Design the floor of the spill tray on top of a centrifuge's case. It also carries the lid's hinges, the chamber's rim and the lid lock.

- Datum: spindle axis; y to the rear, mm.
- Case walls inside: x ±203, y -159 to 192, front corners cut from (±116, -159) to (±203, -72). The joint must be tight.
- Bowl, 242 across, hangs through the middle; six M3 standoffs on radius 136, every 60° from +x.
- Hinges at x ±69: roots 66 wide reach back to y -152; M4 screws 44 apart at y -144.5.
- Lid hooks, 28 x 2.5, pass at (±76, 161) and swing 2 mm rearward as they rise.
- Lock frame below: M4 at (±40, 147) and (±40, 175), adjustable by ±1 in y.
- One cable grommet, for an 11 mm hole, at (0, -149); one M4 earth stud.
- Separate pieces keep spills off the mains parts below: a sill, 75 x 9, welded and sealed under each hinge's notch, which drains outward through the wall; rubber kerbs, 3 wide and 3 high, glued round the hooks' slots; 12 mm sealing washers on the lock's screws; a raised collar on the grommet.
- Load: 20 N m on the two hinges together, when the open lid is pushed against its stop.
- 150 a year; spilled samples and cleaning agents.

The hinges settle the thickness. Each puts 10 N m into the sheet. Across a 66 mm leaf, less two 5.4 mm nut holes, 3 mm steel sees 10,000 / (55.2 x 9 / 6) = 121 MPa. At 2 mm it would be 272 MPa, a margin of only 1.3 in S355, for a tray whose sealed seams must not crack.

It is a flat laser-cut plate, without folds. The edge follows the walls with a 0.1 mm gap, so it can be welded and its seam sealed all round before coating.

- The central hole is 251, which leaves 4.5 mm round the bowl and a flat land for its gasket.
- The front edge is notched 67 wide for each hinge root. The sills close these breaks in the seam, and the tray drains over them.
- The hooks get 32 x 11 slots, enough for their swing.
- The lock's four holes are slots, 2 mm longer than wide, so the lock can be set against the hooks.
- Standoffs and hinge nuts press into plain round holes.

The part in build123d (millimetres):

```python
"""Deck."""

from math import cos, radians, sin, tan
from build123d import *

WIDTH = 410
DEPTH = 355
CORNER_CUT = 88
FRONT = -161
REAR, SIDE = FRONT + DEPTH, WIDTH / 2
WALL_T, WALL_BEND = 2, 2
FIT_GAP = 0.5
WELD_GAP = 0.1
CLEAR = {2: 2.4, 3: 3.4, 4: 4.5, 5: 5.5, 6: 6.6}
CLINCH_HOLE = {3: 4.2, 4: 5.4, 6: 8.7}
STANDOFF_HOLE = {3: 4.2, 4: 7.1}
DECK_T = 3
DECK_HOLE_D = 251
DECK_STUD = (-165, 70)
GROMMET = (0, -149)
GROMMET_HOLE = 11
BOWL_SCREW_R, BOWL_SCREWS = 136, 6
HINGE_X = 69
HINGE_L = 66
HINGE_Y = FRONT - 1
LEAF_ROOT = 10
LEAF_HOLE = 17.5
LEAF_PITCH = 44
LOCK_Y = 161
HOOK_X = 76
HOOK_SLOT = (32, 11)
HOOK_SLOT_CORNER = 2
LOCK_SETTING = 2
LOCK_SCREWS = [(s * 40, LOCK_Y + t * 14) for s in (-1, 1) for t in (-1, 1)]
DOWN = (Align.CENTER, Align.CENTER, Align.MAX)


def polar(r, angle):
    return (r * cos(radians(angle)), r * sin(radians(angle)))


def shifted(at, points):
    return [(at[0] + x, at[1] + y) for x, y in points]


def outline(corners, plane=Plane.XY):
    """A sketch through corners (u, v); a third number rounds that corner, or chamfers it if negative."""
    turning = sum(a[0] * b[1] - a[1] * b[0] for a, b in zip(corners, corners[1:] + corners[:1]))
    with BuildSketch(plane) as sketch:
        Polygon(*[c[:2] for c in (corners if turning > 0 else corners[::-1])], align=None)
        for u, v, size in (c for c in corners if len(c) > 2):
            corner = sketch.vertices().sort_by_distance((u, v, 0))[0]
            fillet(corner, size) if size > 0 else chamfer(corner, -size)
    return sketch.sketch


def plan(inset=0, rear=None):
    """The six corners of the case, anticlockwise from the rear left."""
    side, front, slant = SIDE - inset, FRONT + inset, inset * tan(radians(22.5))
    x, y, back = SIDE - CORNER_CUT - slant, FRONT + CORNER_CUT + slant, rear or REAR - inset
    return [(-side, back), (-side, y), (-x, front), (x, front), (side, y), (side, back)]


def holes(points, d, plane=Plane.XY, depth=None):
    """Holes in the piece being built: through, or drilled to depth below the plane."""
    with Locations(plane), Locations(*points):
        if depth is None:
            Cylinder(d / 2, 2 * WIDTH, mode=Mode.SUBTRACT)
        else:
            Cylinder(d / 2, depth, align=DOWN, mode=Mode.SUBTRACT)


HINGES = [-HINGE_X, HINGE_X]
LEAF_HOLES = [(s * LEAF_PITCH / 2, LEAF_HOLE) for s in (-1, 1)]
HINGE_SCREWS = [p for x in HINGES for p in shifted((x, HINGE_Y), LEAF_HOLES)]
HOOKS = [(-HOOK_X, LOCK_Y), (HOOK_X, LOCK_Y)]
RIM_SCREWS = [polar(BOWL_SCREW_R, 360 / BOWL_SCREWS * k) for k in range(BOWL_SCREWS)]

with BuildPart() as deck:
    extrude(outline([(*p, WALL_BEND) for p in plan(WALL_T + WELD_GAP)]), DECK_T)
    with BuildSketch():
        Circle(DECK_HOLE_D / 2)
        with Locations(*[(x, HINGE_Y) for x in HINGES]):
            Rectangle(HINGE_L + 2 * FIT_GAP, 2 * (LEAF_ROOT + FIT_GAP))
        with Locations(*HOOKS):
            RectangleRounded(*HOOK_SLOT, HOOK_SLOT_CORNER)
        with Locations(*LOCK_SCREWS):  # the lock frame carries the lid switch; these slots set how far a hook presses it
            SlotCenterToCenter(LOCK_SETTING, CLEAR[4], rotation=90)
    extrude(amount=DECK_T, mode=Mode.SUBTRACT)
    holes(RIM_SCREWS, STANDOFF_HOLE[3])
    holes(HINGE_SCREWS, CLINCH_HOLE[4])
    holes([GROMMET], GROMMET_HOLE)
    holes([DECK_STUD], 4)

result = deck.part
```
